Two fibres, 0.125 mm glass in a 0.25 mm coating, must meet the lenses of an optical block within a few microns, and without any alignment at assembly. The block has two pegs, 0.698 mm in diameter, 1.2 long and 4.6 apart; its light spots lie on the line between them, 0.75 mm to each side of the middle, in the plane of the mating face. That face follows the MT ferrule, 6.4 x 2.5 mm. A spring clip presses from behind, and the fibres are fixed and polished on the cable before plugging. Temperature runs from 0 to 70 °C, and 200,000 are wanted each year.

Accuracy has to come from the moulding itself, so I use PPS with 40% glass, which is stiff and changes little with heat, formed round ground core pins. The peg holes are 0.700 mm, which leaves 0.002 play, and run right through.

Each fibre has a bore of 0.126 for its 0.125 glass. A pin that fine must be short, so the bore is only about 0.6 mm long. Behind it a 60° funnel, 0.6 wide, leads the glass in, and a common well 2.6 mm deep takes the coated fibres and their glue. That makes the piece 3.6 mm long.

The well is 0.8 mm high, so about 0.8 is left above and below it. The outside tapers back by half a degree to leave the mould, and the rear edges are rounded. The front face stays flat and sharp for polishing.

The part in CadQuery (millimetres):

```python
"""Fibre holder. A ferrule: the fibres are glued in from behind and polished flush with its face; it then plugs dry on the pegs.

The mating face lies at x = 18.1 and looks toward +x; the middle between the pegs is at y = 0, z = 5.5.
"""

import cadquery as cq

DRAFT = 1
EDGE = 0.3
LENS_X = (18.1, 24.5)
OPTIC_DRAFT = 0.5
LIGHT_Y = 0.75
LIGHT_Z = 5.5
HOLDER_L = 3.6
HOLDER_W = 6.4
HOLDER_H = 2.5
PEG_D = 0.7
PEG_PITCH = 4.6
FIBRE_BORE = 0.126
FUNNEL_D = 0.6
BORE_L = 1.0
GLUE_WELL = 0.8

face = cq.Workplane("YZ", origin=(LENS_X[0], 0, LIGHT_Z))
rearward = cq.Workplane(
    cq.Plane(origin=(LENS_X[0], 0, LIGHT_Z), xDir=(0, 1, 0), normal=(-1, 0, 0))
)

glue_well = (
    face.workplane(offset=-HOLDER_L)
    .slot2D(2 * LIGHT_Y + GLUE_WELL, GLUE_WELL)
    .extrude(HOLDER_L - BORE_L, taper=DRAFT)
)

holder = (
    rearward.rect(HOLDER_W, HOLDER_H)
    .extrude(HOLDER_L, taper=OPTIC_DRAFT)
    .faces("<X")
    .edges()
    .fillet(EDGE)
    .cut(glue_well)
    .copyWorkplane(face)
    .rarray(PEG_PITCH, 1, 2, 1)
    .hole(PEG_D)
    .copyWorkplane(rearward.workplane(offset=BORE_L))
    .rarray(2 * LIGHT_Y, 1, 2, 1)
    .cskHole(FIBRE_BORE, FUNNEL_D, 60, BORE_L)
)

result = holder
```
